- Sits at either end of a stack of disc springs in a friction hinge and passes on their force.
- Datum: the shaft's axis. The shaft has two flats 5 mm apart along its whole stack.
- At one place the shaft steps from 6.85 to 6 mm across within the washer; at the other, from 6 mm to a thread relief of 3.9.
- Neighbours: disc springs 12.5 mm outside and 6.2 inside; on the other face a bronze friction washer 12.5 mm across, or a thin M5 nut 8 mm across flats.
- The nuts must not be turned by the hinge's motion.
- Force along the axis: 1080 N.
- Greased, slow turning with the shaft.
- Quantity: 8,000 a year.

If this washer could turn on the shaft, the hinge's friction could reach the nuts and loosen them. So its hole has flats: 7.1 mm round, 5.15 mm across, which slides over the shaft with 0.15 mm of play across the flats and turns with it.

The outside is 12.5 mm, like the springs, so their whole rim is supported as long as the washer is centred. At the friction washer's end the shaft's 6.85 mm length sees to that. At the nuts' end the shaft is only 6 mm round in the 7.1 mm hole, so the washer can lie 0.55 mm off centre along the flats, and the springs' rim then overhangs it. Hold that washer flush with the springs while the first nut is tightened; the force then keeps it there. On the nut's side the washer spreads the force from 8 mm out to that rim.

It is 2.5 mm thick. That stiffness keeps it flat under 1080 N, and the thickness hides the shaft's step inside the washer, so neither a spring nor a nut has to sit on the step.

The washer is blanked from C45 strip, tumbled so that no burr tilts it, and blackened.

CAD program (CadQuery, mm):

```python
"""Thrust washer."""

import cadquery as cq

HINGE_T = 2.5
SHAFT_D = 7
SHAFT_PLAY = 0.15
SHAFT_FLATS = 5
FRICTION_D = 12.5

t = HINGE_T
play = SHAFT_PLAY

keyed_hole = (
    cq.Workplane("XY")
    .circle(SHAFT_D / 2 + 0.05)
    .extrude(t)
    .intersect(
        cq.Workplane("XY").rect(2 * SHAFT_D, SHAFT_FLATS + play).extrude(t)
    )
)

washer = cq.Workplane("XY").circle(FRICTION_D / 2).extrude(t).cut(keyed_hole)

result = washer
```
